- Rear wall of the hollow neck that carries a ride-on robot's tilting helmet. It joins two upright side plates and is seen from behind.
- Datum: the hinge axle's centre. Positions are (mm to the rear, mm up).
- The side plates are 4 mm steel, 112 mm apart over their outer faces. Their rear edge runs from (43, −45) to (43, 210), slants at 45° to (−2, 255), then runs level to (−19, 255). Both corners are rounded to 6 mm.
- The neck's front wall is 4 mm thick, and its inner face lies 86 mm ahead of the upright part of that edge.
- Load: 378 N m about the axle, from 500 N on the helmet and its weight. A lock holds only the left side plate, so the neck is twisted too.
- The neck tilts 45° back and 20° forward, over a fixed rail 105 mm below the axle.
- Rain and sun. 200 a year.

Since the lock holds one side only, the neck must resist twisting, and a box with four closed walls does that far better than an open channel. This part closes the fourth wall.

It is one strip, 112 mm wide, so that it covers the edges of both side plates and can be welded along them from outside. Two 45° bends carry it up the back, over the slant and on to the top, in runs of about 255, 64 and 17 mm. The inside radius of 6 mm matches the plates' rounded corners, so no gap opens for the weld to fill. Three separate strips would need two more welds across a visible face.

Strength asks little: 378 N m over the 90 mm between the middles of the front and rear walls is 4.2 kN, or 9 MPa in a 112 × 4 section. The 4 mm S235 matches the side plates and so welds evenly with them. The blank is laser-cut, folded on the press brake and painted after welding.

The model, in FreeCAD:

```python
"""Neck back.

The origin is the lower corner of the side plates' slant before rounding, midway between the plates: (43, 210) from the axle.
y runs up the slant, and z points squarely out of it. NECK_REAR, NECK_BROW, NECK_LOW and NECK_TOP are counted from
the robot's own zero, where the axle is at (394, 1545).
"""

import math
import FreeCAD as App
import Part
from FreeCAD import Vector

NECK_HALF = 56
NECK_THICK, NECK_BEND = 4, 6
NECK_REAR = 437
NECK_LOW = 1500
NECK_TOP = 1800
NECK_BROW = 375
NECK_CHAMFER = 45


def bend_point(y, radius, angle, along=0):
    """A point on the bend whose axis is at y, angle degrees from its top towards +y, then along the tangent."""
    a = math.radians(angle)
    return Vector(-NECK_HALF,
                  y + radius * math.sin(a) + along * math.cos(a),
                  -NECK_BEND + radius * math.cos(a) - along * math.sin(a))


def neck_strip(length, lower, upper_angle, upper):
    """A strip of the neck's width: a slanted middle, a leg down from it and a leg forward."""
    low, high = (NECK_BEND * math.tan(math.radians(angle / 2)) for angle in (45, upper_angle))
    start, end = low, length - high

    def side(r):
        """One side of the sheet, from the lower leg's tip to the upper leg's."""
        return [
            Part.LineSegment(bend_point(start, r, -45, low - lower), bend_point(start, r, -45)).toShape(),
            Part.Arc(bend_point(start, r, -45), bend_point(start, r, -22.5), bend_point(start, r, 0)).toShape(),
            Part.LineSegment(bend_point(start, r, 0), bend_point(end, r, 0)).toShape(),
            Part.Arc(bend_point(end, r, 0), bend_point(end, r, upper_angle / 2), bend_point(end, r, upper_angle)).toShape(),
            Part.LineSegment(bend_point(end, r, upper_angle), bend_point(end, r, upper_angle, upper)).toShape(),
        ]

    inner, outer = NECK_BEND, NECK_BEND + NECK_THICK
    upper_tip = Part.LineSegment(bend_point(end, inner, upper_angle, upper), bend_point(end, outer, upper_angle, upper)).toShape()
    lower_tip = Part.LineSegment(bend_point(start, outer, -45, low - lower), bend_point(start, inner, -45, low - lower)).toShape()
    profile = Part.Face(Part.Wire([*side(inner), upper_tip, *reversed(side(outer)), lower_tip]))
    return profile.extrude(Vector(2 * NECK_HALF, 0, 0))


top = NECK_REAR - NECK_CHAMFER - NECK_BEND * math.tan(math.radians(22.5)) - NECK_BROW

result = neck_strip(NECK_CHAMFER * math.sqrt(2), NECK_TOP - NECK_CHAMFER - NECK_LOW, 45, top)
Part.show(result)
```
